Inside a machine's base, the computer has its own bay with an unlocked door, next to mains equipment behind locked ones. A partition must screen off the mains side below the level of the top rails. Take as datum the point where the floor meets the inner face of a steel frame post. From there the partition may run 545 mm horizontally, to the back of a removable mounting plate, and 545 mm up, to the level of the top rails. Cables cross it 455 mm from the post and 420 mm above the floor, through a snap-in bush for a 40 mm hole in thin sheet. It carries nothing but an occasional push. Forty are needed each year, for dry indoor air.

With no load to carry, the partition can be a flat sheet of DC01, 1.5 mm thick. The laser cuts the outline and the 40 mm cable hole in one go, and there is nothing to bend.

The blank is 543 x 543 mm. That leaves 2 mm to the mounting plate, which can then be taken out without scraping, and 2 mm below the level of the top rails. The other two edges meet the floor and the post, where the sheet is stitch-welded before the frame is powder coated.

Two edges stay free, so the far upper corner will flex under a hand. A folded edge would stiffen it, at the price of a bending step that an occasional push doesn't justify.

The model, in build123d:

```python
"""Bay wall. z counts up from the floor; y runs toward the post, whose inner face lies at y = POST_Y."""

from build123d import *

SKIN = 1.5
WAYS = {"+X": (1, 0, 0), "-X": (-1, 0, 0), "+Y": (0, 1, 0), "-Y": (0, -1, 0), "+Z": (0, 0, 1), "-Z": (0, 0, -1)}
CUT = Mode.SUBTRACT


def frame(origin, x, z):
    """A place whose own x and z point the named ways."""
    return Location(Plane(origin, x_dir=WAYS[x], z_dir=WAYS[z]))


def facing(spot, way):
    """A place on a face that looks the named way."""
    return frame(spot, "+Y" if way[1] == "X" else "+X", way)


HALF_WIDTH = 565
SILL_Z = 150
LINTEL_Z = 695
POST_W = 40
BAY_H = LINTEL_Z - SILL_Z
POST_Y = HALF_WIDTH - POST_W
BAY_CABLE_HOLE = (70, 420)


def block(xs, ys, zs, mode=Mode.ADD):
    with Locations((sum(xs) / 2, sum(ys) / 2, sum(zs) / 2)):
        Box(*(abs(b - a) for a, b in (xs, ys, zs)), mode=mode)


def bore(way, spots, d, depth):
    with Locations(*[facing(spot, way) for spot in spots]):
        Cylinder(d / 2, depth, align=(Align.CENTER, Align.CENTER, Align.MAX), mode=CUT)


with BuildPart() as wall:
    block((-SKIN, 0), (2 - POST_W / 2, POST_Y), (0, BAY_H - 2))
    bore("+X", [(0, *BAY_CABLE_HOLE)], 40, SKIN)

result = wall.part
```
